- A gripper jaw swings 17 degrees on this part, about a million times a year. It also keeps two side plates apart at their front end.
- Heights count from mid-length.
- Jaw: 7.00 mm bore in a boss 15.8 mm high, which must stay free to turn.
- Plates: inner faces at ±8 mm, each 2.5 mm thick, with 5.5 mm holes opened to 6.1 mm at the inner face.
- An M4 × 6 button-head screw comes through each plate from outside.
- Side load from the jaw: about 650 N.
- 6,000 a year, two per gripper. Greased at assembly, no later lubrication.

If the screws simply squeezed the plates together, they would pinch the jaw. So the pin has shoulders: a 6.96 mm journal exactly 16 mm long, against a boss of 15.8 mm. The plates clamp on the shoulders and the jaw keeps 0.2 mm.

The 650 N load spreads over some 15 mm of journal, about 6 MPa, so wear matters more than strength. I turn the pin from 42CrMo4 and harden and temper it tough. That leaves it at about 30 HRC, too soft for a journal that gets no fresh grease, so I then nitride it about 0.2 mm deep, to at least 550 HV, with the threads masked. Last I grind journal and ends together so that they share one axis, and take no more than 0.03 mm off the hard skin.

The ends are 5.46 mm across and locate in the plates. They are 2.2 mm long, 0.3 mm less than the plate, so the screw heads press on the plate. A hole runs right through, tapped M4 for 8 mm from each end. The shoulder is the weak spot: 8.8 mm² is left outside the plate's lead-in, and a screw at 2.5 N m loads it to about 350 MPa.

The part in FreeCAD (millimetres):

```python
"""Pivot pin. An M4 screw in each end clamps a plate to a shoulder, so that the jaw between them keeps its end play."""

import math
import FreeCAD as App
import Part
from FreeCAD import Vector

M4 = 4
PITCH = {M4: 0.7}
LEAD_IN = 0.3
BLOCK_HEIGHT = 16
PIVOT_HOLE, PIN_PLAY = 7, 0.04  # the pin's shoulders bear on the plates outside the lead-ins of their holes
PILOT_HOLE, PILOT_PLAY, PILOT_LENGTH = 5.5, 0.04, 2.2  # the pivot pin's ends in the plates
PIVOT_THREAD = 8
PIVOT_D, PILOT_D, PIVOT_LENGTH = PIVOT_HOLE - PIN_PLAY, PILOT_HOLE - PILOT_PLAY, BLOCK_HEIGHT + 2 * PILOT_LENGTH
SIDES = (-1, 1)


def rims(shape, diameter, *heights):
    """The round edges of that diameter at those heights."""
    return [edge for edge in shape.Edges
            if isinstance(edge.Curve, Part.Circle)
            and math.isclose(2 * edge.Curve.Radius, diameter, abs_tol=1e-4)
            and any(math.isclose(edge.Curve.Center.z, z, abs_tol=1e-4) for z in heights)]


def cylinder(diameter, height, z=0):
    """An upright cylinder with its middle at height z."""
    return Part.makeCylinder(diameter / 2, height, Vector(0, 0, z - height / 2))


ends = [end * PIVOT_LENGTH / 2 for end in SIDES]
pin = cylinder(PIVOT_D, BLOCK_HEIGHT).fuse(cylinder(PILOT_D, PIVOT_LENGTH)).removeSplitter()
pin = pin.cut(cylinder(M4 - PITCH[M4], PIVOT_LENGTH))
for end in SIDES:
    pin = pin.cut(cylinder(M4, PIVOT_THREAD, end * (PIVOT_LENGTH - PIVOT_THREAD) / 2))
pin = pin.removeSplitter()
pin = pin.makeChamfer(LEAD_IN, rims(pin, PILOT_D, *ends))
pin = pin.makeChamfer(LEAD_IN / 2, rims(pin, M4, *ends))

result = pin
Part.show(result)
```
